This block closes each end of a linear stage and stops a runaway carriage. 400 a year; one design serves both ends.

x runs inward from the stage's end, y from its middle, z up from its mounting face.
- Base: starts at x = 6.5. Seats at z = 20, y = ±43 to ±72.5; side walls outside them rise to z = 35. M6 threads at x = 21.5, y = ±49 and ±66. 6 mm dowels, 8 proud, at x = 15, y = ±57.5.
- Four bumpers, 16 across, M5 studs 10 long: backs at x = 16, y = ±11.5 and ±34.5, z = 54.5. Together they push with 28 kN.
- Cover: slides in lengthwise, sagging slightly, to rest at z = 61.5; M4 screws at x = 12, y = ±61; edges at y = ±67.
- Side strips: inner faces lean in 22° from y = ±86.5 at z = 36.5. M4 screws through the end cap's lips clamp them at x = 6, 6.7 and 26.2 up these faces; that is 8 and 27.5 up the lips' outer faces, which lean in from y = ±90 at the same height.
- End cap's wall at x = 2; rails start at x = 28.

Cover and strips are earthed through it.

The bumpers' 28 kN acts 34.5 mm above the seats and tries to tip the block over the base's end, 15 mm from the screws. Each M6 then sees 28 × 34.5 / 15 / 4 = 16.1 kN on average, and the inner ones more, so they must be class 12.9.

I mill it from 6061 and leave it without anodising, because cover and strips find earth through it.

- Behind the bumpers stands a wall 14 mm thick, with the stud threads right through it.
- A recess in front of that wall gives the bumpers room to bulge and holds the inner screws' heads, on seats at z = 42. The outer heads stand in slots of their own.
- The foot bridges the base's trough. Above the base's walls, arms reach out to the strips and give the clamping screws 6.5 mm of thread.
- A 30° ramp, 8 mm long, leads up to each cover seat and lifts the sagging cover as it slides in.

The part in build123d (millimetres):

```python
"""Wide end block. The left block: x runs inward from the stage's end. It carries cover, strips, cap and bumpers"""

import math
from dataclasses import dataclass
from build123d import *

PITCH = {2.5: 0.45, 3: 0.5, 4: 0.7, 5: 0.8, 6: 1.0}
TAP_DRILL = {2.5: 2.05, 3: 2.5, 4: 3.3, 5: 4.2, 6: 5.0}
CLEAR = {2.5: 2.9, 3: 3.4, 4: 4.5, 5: 5.5, 6: 6.6}
BORE = {2.5: 5.0, 3: 6.0, 4: 7.6, 5: 9.5, 6: 11.0}
HEAD = {2.5: 4.5, 3: 5.5, 4: 7.0, 5: 8.5, 6: 10.0}
DRILL_POINT = 140
LEAD_IN, REAM_STOCK, REAM_ROOM = 0.3, 0.2, 1.5


@dataclass(frozen=True)
class Guide:
    """A profile rail with its ball block, to catalogue sizes."""

    width: float
    height: float
    pitch: float
    screw: float
    screw_length: float
    bore: float
    bore_depth: float
    block_width: float
    block_length: float
    steel_length: float
    block_under: float
    block_top: float
    block_holes: float
    block_thread: float


GUIDE_15 = Guide(15, 15, 60, 4, 20, 7.5, 5.3, 34, 61.4, 39.4, 4.3, 28, 26, 5)


@dataclass(frozen=True)
class Stage:
    """A stage's sizes; the functions below also serve a narrower stage, not shown here. x runs here from the stage's middle, not from its end as in the block."""

    name: str
    place: tuple
    length: float
    width: float
    travel: float
    carriage_x: float
    plate_length: float
    plate_screws: tuple
    payload_columns: tuple
    payload_row: float
    payload_thread: float
    payload_dowel: float
    guide: Guide
    rail_y: float
    rail_length: float
    block_x: float
    saddle_length: float
    stop_screws: tuple
    stop_seat: float
    bumpers: int
    coil_length: float
    coil_screws: tuple
    lead_y: float
    hall_y: float
    links: int
    chain_foot_x: float
    mount_columns: tuple
    mount_row: float
    bolt_columns: tuple
    bolt_row: float

    def inside(self, inset):
        """The y that lies so far inside the chassis' side."""
        return self.width / 2 - inset

    def behind(self, distance):
        """The y that lies so far behind the chassis."""
        return self.width / 2 + distance


WIDE = Stage(
    name="Wide", place=(0, 0), length=790, width=180, travel=500, carriage_x=5.5,
    plate_length=226, plate_screws=(28.5, 85.5), payload_columns=(25.4, 76.2, 101.6), payload_row=60, payload_thread=6, payload_dowel=5,
    guide=GUIDE_15, rail_y=53.5, rail_length=734, block_x=63, saddle_length=188, stop_screws=(49, 66), stop_seat=42, bumpers=4,
    coil_length=168, coil_screws=((32, 26), (72, 26)), lead_y=26, hall_y=20.5,
    links=23, chain_foot_x=-12, mount_columns=(100, 225, 350), mount_row=75, bolt_columns=(50, 175, 300), bolt_row=66.5,
)
FLOOR_TOP = 10
SEAT_TOP = 20
SHOULDER_WIDTH = 3
LANE_EDGE = 17.5
COVER_TOP = 69
COVER_LIP_DEPTH = 7.5
COVER_SEAT = COVER_TOP - COVER_LIP_DEPTH
COVER_SCREW_END, COVER_SCREW_INSET, COVER_THREAD = 12, 29, 9
SLOPE = 22
KNEE = 36.5
STRIP_INSET = 2.4
STRIP = 1
CAP_WALL = 2
CAP_SCREW_X, CAP_SCREWS_UP, CAP_THREAD = 6, (8, 27.5), 6.5
BLOCK_FACE, BLOCK_BACK, BLOCK_TOP, BLOCK_ARM, BLOCK_LAND, BLOCK_ROOT, BLOCK_PLAY = 27, 16, 64, 35.5, 2, 6.5, 0.2
BLOCK_SCREW_X = 21.5
HORN_INSET = 21.5
COVER_RAMP = 8
RAMP_ANGLE = 30
BLOCK_DOWEL = 6
BLOCK_DOWEL_X = 15
BLOCK_DOWEL_DEPTH = 9
BUMPER_Z = 54.5
BUMPER_PITCH = 23
BUMPER_ROOM = 2
SLOT_CORNER = 3.5
DOWEL_FIT = 0.05
BELOW = (Align.CENTER, Align.CENTER, Align.MAX)
ABOVE = (Align.CENTER, Align.CENTER, Align.MIN)
SIN, COS, TAN = (f(math.radians(SLOPE)) for f in (math.sin, math.cos, math.tan))
RAMP = math.tan(math.radians(RAMP_ANGLE))


def both(*values):
    return sorted({way * v for v in values for way in (-1, 1)})


def row(count, pitch):
    return [(k - (count - 1) / 2) * pitch for k in range(count)]


def grid(xs, ys):
    return [(x, y) for y in ys for x in xs]


def mirrored(half):
    return half + [(-u, *rest) for u, *rest in reversed(half)]


def outline(corners):
    """A face through corners (u, v, radius)."""
    with BuildSketch() as face:
        Polygon(*[c[:2] for c in corners], align=None)
        for u, v, radius in corners:
            if radius:
                fillet(face.vertices().sort_by_distance((u, v, 0))[0], radius)
    return face.sketch


def level(z):
    return Plane.XY.offset(z)


def under(z):
    """Places a hole that is drilled upward from height z."""
    return lambda points: [Location((x, y, z), (180, 0, 0)) for x, y in points]


def on(z, points):
    return [(x, y, z) for x, y in points]


def facing(point, normal):
    return Plane(origin=point, z_dir=normal).location


def drilled(d, depth):
    Cylinder(d / 2, depth, align=BELOW, mode=Mode.SUBTRACT)


def pointed(d, depth):
    """A blind hole that ends in the drill's point."""
    drilled(d, depth)
    with Locations((0, 0, -depth)):
        Cone(0, d / 2, d / 2 / math.tan(math.radians(DRILL_POINT / 2)), align=BELOW, mode=Mode.SUBTRACT)


def countersunk(d):
    Cone(0, d / 2, d / 2, align=BELOW, mode=Mode.SUBTRACT)


def drill_depth(size, thread):
    return thread + 2 * PITCH[size]


def tapped(size, thread):
    """A blind tapped hole."""
    drilled(size, thread)
    pointed(TAP_DRILL[size], drill_depth(size, thread))


def trough(s):
    return s.rail_y - s.guide.width / 2 - SHOULDER_WIDTH


def block_level(s):
    """The wide end block bridges the trough and stands on the rail seats, where the base is thick; the narrow one stands in the trough."""
    return SEAT_TOP if s is WIDE else FLOOR_TOP


def block_foot(s):
    """Half the width of the end block's foot."""
    return s.inside(LANE_EDGE) if s is WIDE else trough(s) - BLOCK_PLAY


def block_dowel_row(s):
    """Behind the gap between the two screws of each side."""
    return both(sum(s.stop_screws) / 2)


def bumper_places(s):
    """y and z on an end block."""
    return grid(row(s.bumpers, BUMPER_PITCH), [BUMPER_Z])


def bumper_room(s):
    """Half the width of the recess in which the bumpers bulge and the inner screws' heads stand."""
    return max(s.bumpers * BUMPER_PITCH / 2 + BUMPER_ROOM, s.stop_screws[0] + HEAD[6] / 2 + SLOT_CORNER)


def head_slots(s):
    """The y of the end block's screws that stand outside the recess, each in a slot of its own."""
    return [y for y in both(*s.stop_screws) if abs(y) > bumper_room(s)]


def slope_y(s, z, inset=0.0):
    """The y at height z of a sloped face that leaves the knee so far inside the chassis' side."""
    return s.inside(inset) - (z - KNEE) * TAN


def side_screws(s, deep=0.0):
    """Point and outward normal of each screw through an end cap's lips, so deep under the lip's face."""
    return [((CAP_SCREW_X, side * (s.inside(0) - up * SIN - deep * COS), KNEE + up * COS - deep * SIN), (0, side * COS, SIN))
            for side in (-1, 1) for up in CAP_SCREWS_UP]


def end_block_outline(s):
    inset, foot, top = STRIP_INSET + STRIP / COS, block_foot(s), BLOCK_TOP
    tip = slope_y(s, BLOCK_ARM + BLOCK_LAND, inset)
    return mirrored([(foot, block_level(s), 0.5), (foot, BLOCK_ARM, BLOCK_ROOT), (tip, BLOCK_ARM, 0), (tip, BLOCK_ARM + BLOCK_LAND, 0),
                     (slope_y(s, top, inset), top, 0)])


s = WIDE

section = outline(end_block_outline(s))
with BuildPart() as block:
    extrude(Plane.YZ.offset(CAP_WALL) * section, amount=BLOCK_FACE - CAP_WALL, dir=(1, 0, 0))
    with Locations((BLOCK_FACE / 2, 0, COVER_SEAT)):
        Box(BLOCK_FACE, 2 * s.inside(HORN_INSET), COVER_LIP_DEPTH, align=ABOVE, mode=Mode.SUBTRACT)
    with BuildSketch(Plane.XZ):  # a ramp lifts the cover onto its seat as it slides in
        Polygon((BLOCK_BACK, BLOCK_TOP), (BLOCK_BACK, COVER_SEAT), (BLOCK_FACE - COVER_RAMP, COVER_SEAT),
                (BLOCK_FACE, COVER_SEAT - COVER_RAMP * RAMP), (BLOCK_FACE, BLOCK_TOP), align=None)
    extrude(amount=s.width / 2, both=True, mode=Mode.SUBTRACT)
    with BuildSketch(Plane.YZ.offset(BLOCK_BACK)):  # recess for the bumpers and the screws' heads
        with Locations((0, s.stop_seat)):
            RectangleRounded(2 * bumper_room(s), BLOCK_TOP, SLOT_CORNER, align=(Align.CENTER, Align.MIN))
    extrude(amount=BLOCK_FACE, mode=Mode.SUBTRACT)
    if head_slots(s):
        with BuildSketch(level(s.stop_seat)):  # the ramp stays between these slots and the recess
            with Locations(grid([BLOCK_FACE], head_slots(s))):
                SlotCenterToCenter(2 * (BLOCK_FACE - BLOCK_SCREW_X), BORE[6])
        extrude(amount=BLOCK_TOP - s.stop_seat, mode=Mode.SUBTRACT)
    with Locations(on(s.stop_seat, grid([BLOCK_SCREW_X], both(*s.stop_screws)))):
        drilled(CLEAR[6], s.stop_seat - block_level(s))
    with Locations(under(block_level(s))(grid([BLOCK_DOWEL_X], block_dowel_row(s)))):
        drilled(BLOCK_DOWEL + DOWEL_FIT, BLOCK_DOWEL_DEPTH)
        pointed(BLOCK_DOWEL - REAM_STOCK, BLOCK_DOWEL_DEPTH + REAM_ROOM)
        countersunk(BLOCK_DOWEL + 2 * LEAD_IN)
    with Locations(on(COVER_SEAT, grid([COVER_SCREW_END], both(s.inside(COVER_SCREW_INSET))))):
        tapped(4, COVER_THREAD)
    with Locations([facing(*screw) for screw in side_screws(s, STRIP_INSET * COS + STRIP)]):
        tapped(4, CAP_THREAD)
    with Locations([facing((BLOCK_BACK, *p), (1, 0, 0)) for p in bumper_places(s)]):
        drilled(5, BLOCK_BACK - CAP_WALL)

result = block.part
```
